- Shuts a syringe into its cradle on top of a toy truck, and helps its flange to resist push and pull.
- Datum: centre line at the middle upright, on the plane of the cap's underside, 8.8 above the barrel's axis; x forward, mm.
- Three uprights, 3 thick, at x −13, 0 and 13. Each has two legs 4.7 wide that rise through this plane at y ±11.15. They run up straight, with no shoulder under the cap.
- A rubber band round all six legs holds the cap down. It lies on the cap, in notches in the legs' outer edges, 1.2 deep and from 3 to 4.5 above the plane.
- The barrel's top is 0.15 below the plane.
- The syringe's flange is 2 thick, from x −20.5 to −18.5. It rises 5.9 above the plane and is 14.6 wide there.
- Load: about 30 N along x, either way, through the flange.
- It must come off by hand when the syringe leaks, and must not rattle.
- 3,000 a year, indoors.

The flange does the work, so its slot comes first: 2.3 × 15.5 mm, which gives 0.3 mm of play along the barrel. The panel is 3 mm MDF, laser-cut, 48 × 35 mm.

Six slots take the uprights' legs. They are 0.1 mm smaller than the legs, so the cap grips and passes the thrust on without first sliding. Since board thickness varies, one trial joint on each batch sets these slots.

On a pull, the flange bears on the strip behind its slot. That strip is 5.85 mm wide and 15.5 mm long. As a beam with free ends under a spread 30 N, it sees 30 × 15.5 / 8 / 17.1 mm³ = 3.4 MPa. On a push, the thrust goes into the solid board between the leg slots. The sides leave 4 mm of board outside the legs.

CAD program (FreeCAD, mm):

```python
"""Cradle cap."""

import FreeCAD as App
import Part
from FreeCAD import Vector

BOARD = 3
GRIP = 0.1  # a tight slot is this much under its tab; a trial joint on each batch of board sets it
BARREL_D = 17.3
FLANGE_THICK = 2
SEAT_PLAY = 0.3
SEAT_D = BARREL_D + SEAT_PLAY
SEAT_PITCH, SEATS = 13, 3  # each barrel lies in three saddles
CONTROL_FLANGE_X = -25.5
UPRIGHT_X = -5
UPRIGHT_WIDE = 27
CAP_X, CAP_WIDE, CAP_R = (-31.5, 16.5), 35, 3
CAP_FLANGE_SLOT = 15.5
FLANGE_PLAY = 0.3


def span(pair):
    return pair[1] - pair[0]


def centred_box(x, y, long, wide):
    """A block as thick as the board, centred on (x, y)."""
    return Part.makeBox(long, wide, BOARD, Vector(x - long / 2, y - wide / 2, 0))


def slot(x, y, wide, play):
    """The slot for a tab of that width."""
    return centred_box(x, y, BOARD + play, wide + play)


leg = (UPRIGHT_WIDE - SEAT_D) / 2

cap = Part.makeBox(span(CAP_X), CAP_WIDE, BOARD, Vector(CAP_X[0], -CAP_WIDE / 2, 0))
corners = [e for e in cap.Edges if e.BoundBox.ZLength > BOARD / 2]
cap = cap.makeFillet(CAP_R, corners)

slots = []
for i in range(SEATS):
    x = UPRIGHT_X + (i - (SEATS - 1) / 2) * SEAT_PITCH
    for side in (-1, 1):
        slots.append(slot(x, side * (SEAT_D + leg) / 2, leg, play=-GRIP))
slots.append(
    centred_box(CONTROL_FLANGE_X + FLANGE_THICK / 2, 0, FLANGE_THICK + FLANGE_PLAY, CAP_FLANGE_SLOT)
)

# the station (UPRIGHT_X, 0) is the piece's origin
result = cap.cut(slots).translated(Vector(-UPRIGHT_X, 0, 0))
Part.show(result)
```
